To find a robot joint's zero, a fitter lowers the 5 mm feeler of a dial gauge onto the link across the joint and turns the joint slowly until the feeler sinks deepest into a notch. This part guides the feeler, and stays on the robot.

- Mounts in an M10 thread. Of the six faces round these threads one is machined and square to its thread; five are as cast, four of them with 1.6 to 2.6° of draft. The shallowest of the six places has 10 mm of thread, and nothing may stick out behind it.
- Guides the feeler on the thread's axis, without perceptible shake.
- At the tightest place a wall stands 10 mm from that axis.
- Must be tightened there, where a spanner won't go round.
- No load but the fitter's hand; oil mist.
- 1,200 a year, six to a robot.

Twelve hundred small round parts with a thread and a fine bore suit a lathe and free-cutting steel. Strength hardly matters here. The surface is blackened against rust.

The stud is M10 and 9 mm long, so it ends 1 mm inside the shallowest thread. An undercut behind the thread lets the head sit flat on a machined face, which squares the bore to it. The cast faces don't allow that yet: on the four with draft the head would bear on one edge or rock on a ridge. All five must first be spot-faced square to their threads, 18 mm across and 0.5 mm deep. The stud then still ends 0.5 mm inside.

The head is 16 mm across and 12 mm high, leaving 2 mm to the nearest wall. The bore runs through head and stud and is reamed to 5 mm over its whole 21 mm. A guide four times as long as it is wide keeps the feeler from tilting.

A 3 mm cross hole, 7.5 mm above the face, takes a tommy bar in place of a spanner. It crosses the bore, so its edges must be deburred before the feeler goes in.

The model, in OpenSCAD:

```openscad
// Zero gauge.

$fn = 96;

PITCH = 1.5;  // M10
FEELER_D = 5;
TOMMY_D = 3;

THREAD_D = 10;
GAUGE_D = 16;
GAUGE_H = 12;
GAUGE_STUD = 9;

eps = 0.01;

// A male thread's relief at the shoulder z = 0; the thread lies below.
NECK = [
    [THREAD_D / 2, -2 * PITCH],
    [THREAD_D / 2 - 0.8 * PITCH, -2 * PITCH],
    [THREAD_D / 2 - 0.8 * PITCH, 0]
];

// The half section (r, z).
ZERO_GAUGE = concat(
    [
        [0, -GAUGE_STUD],
        [THREAD_D / 2 - 1, -GAUGE_STUD],
        [THREAD_D / 2, -GAUGE_STUD + 1]
    ],
    NECK,
    [
        [GAUGE_D / 2 - 0.5, 0],
        [GAUGE_D / 2, 0.5],
        [GAUGE_D / 2, GAUGE_H - 1],
        [GAUGE_D / 2 - 1, GAUGE_H],
        [0, GAUGE_H]
    ]
);

module gauge_holes() {
    // for the feeler
    translate([0, 0, -GAUGE_STUD - eps])
        cylinder(d = FEELER_D, h = GAUGE_H + GAUGE_STUD + 2 * eps);

    // for a tommy bar
    translate([0, 0, 7.5])
        rotate([0, 90, 0])
            cylinder(d = TOMMY_D, h = GAUGE_D + 2 * eps, center = true);
}

difference() {
    rotate_extrude()
        polygon(ZERO_GAUGE);
    gauge_holes();
}
```
